A milling spindle hangs on a robot's tool flange by an aluminium bracket. This plate is the bracket's outer end, to which the spindle is bolted.

From the plate's centre, across and along the spindle:
- Spindle: flat side 140 mm wide, with M10 threads at (±50, ±98).
- Bracket: a 101.6 mm square tube, centred, closed at its far end. Ribs 12.7 thick stand on its two faces across the spindle's length and reach to ±82.5.
- Behind the plate, 109 mm away, six M10 cap screws hold the bracket to the robot, on a 160 mm circle with the first at (80, 0). They must go in, and take their key, with the bracket in one piece. Their heads are 16 mm.
- The cutter's tip lies 400 mm from the centre and sees up to 800 N across.
- 100 a year; light weight helps.

The plate has to hold the spindle and still let six screws past. I make it 140 mm wide, like the spindle, and 224 long. Two of the six screws then pass outside its edges, as they lie at ±80. The other four go through 19 mm holes at (±40, ±69.3), wide enough for the heads. A fifth hole in the middle vents the closed tube.

The cutter's 800 N at 400 mm make 320 N m, or about 0.8 kN on each of the spindle's screws. The force itself adds 0.2 kN to each of the two nearer the cutter, so that this pair bears 2.03 kN. At the tube's edge the plate bends under 2.03 kN × 47 mm / 8,470 mm³ = 11 MPa. Even where welding has softened the metal, that is little. The thickness of 19.05 mm therefore serves stiffness rather than strength.

The material is 6061-T6, which welds to the aluminium bracket. The outline and large holes are cut by laser with 10 mm corners. The four screw holes are drilled to 11 mm.

The part in CadQuery (millimetres):

```python
"""Spindle plate."""

import math
import cadquery as cq


def polar(radius, angle):
    return radius * math.cos(math.radians(angle)), radius * math.sin(math.radians(angle))


def circle_of(count, diameter, first=0):
    return [polar(diameter / 2, first + 360 * k / count) for k in range(count)]


def corners(a, b):
    return [(a, b), (-a, b), (-a, -b), (a, -b)]


CLEAR = {3: 3.4, 4: 4.5, 5: 5.5, 6: 6.6, 8: 9, 10: 11, 12: 13.5, 16: 17.5, 20: 22, 24: 25}
TOOL_SCREWS = circle_of(6, 160)
SADDLE_T = 19.05
SADDLE_SCREWS = corners(50, 98)
SPINDLE_SIDE = 140

plate = (
    cq.Workplane("XY")
    .box(SPINDLE_SIDE, 224, SADDLE_T, centered=(True, True, False))
    .edges("|Z")
    .fillet(10)
    .faces(">Z")
    .workplane(origin=(0, 0, SADDLE_T))
    .pushPoints(SADDLE_SCREWS)
    .hole(CLEAR[10])
    .faces(">Z")
    .workplane(origin=(0, 0, SADDLE_T))
    .pushPoints([p for p in TOOL_SCREWS if abs(p[1]) > 1] + [(0, 0)])
    .hole(19)  # for the key, and a vent
)

result = plate
```
